Used cutting water runs out of the saw's left side through a PVC pipe, 32 mm outside and 28 mm inside, whose end stands 10 mm out from the cabinet. The lab's own 32 mm drain pipe has to be joined on there. We need 120 of these joints a year.

Measure from the pipe's axis and the cabinet's side face. The pipe passes a cut-out in the front panel's side that reaches 17 mm in front of the axis, 17 below and 23 above, and is open behind, where the panel's side ends 17.5 mm behind the axis; the joint should cover those edges. For service the panel drops 5.5 mm and slides forward with the drain still connected, so it must be able to pass behind the joint. The sill's face lies 33 mm in front of the axis, and nothing may stand out beyond it.

Up to 4 L/min of water with silicon slurry runs through by gravity, at room temperature.

Both pipes are 32 mm outside, so one plain sleeve joins them. It is turned from PVC bar, which solvent cement bonds to the PVC pipe; 120 a year don't pay for a mould.

The bore is 32.1 mm, which leaves a thin film for the cement. The sleeve runs from 1 to 24 mm off the cabinet's side. It therefore grips 9 mm of the saw's pipe and leaves 14 mm for the lab's. With no shoulder inside, the two pipe ends can meet and slurry finds no step.

The 1 mm gap lets the front panel slide out behind the sleeve. The outside diameter of 60 mm overlaps the cut-out by 13 mm in front and below and by 7 mm above, and stays 3 mm behind the sill's face. The cut-out's upper rear corner sets it: that lies 17.5 mm behind the axis and 23 mm above, so 28.9 mm from it. A 56 mm sleeve, with its 28 mm radius, would leave 0.9 mm bare; the 60 mm one covers the corner by 1.1 mm. The outer rim is rounded to 4 mm.

The part in build123d (millimetres):

```python
"""Drain socket."""

from build123d import *

DRAIN_D = 32


def oblong(a, b):
    return [(a[0], b[0]), (a[1], b[0]), (a[1], b[1]), (a[0], b[1])]


def turned(profile, mode=Mode.ADD):
    """A profile of (diameter, z) revolved about z."""
    with BuildSketch(Plane.XZ) as section:
        Polygon(*[(d / 2, z) for d, z in profile], align=None)
    revolve(section.sketch, Axis.Z, mode=mode)


def sleeve(outside, inside, ends, mode=Mode.ADD):
    turned(oblong((inside, outside), ends), mode)


with BuildPart() as socket:
    sleeve(60, DRAIN_D + 0.1, (1, 24))  # covers the cut-out's upper rear corner, 28.9 from the axis
    fillet(socket.edges().group_by(Axis.Z)[-1].sort_by(SortBy.LENGTH)[-1], 4)

result = socket.part
```
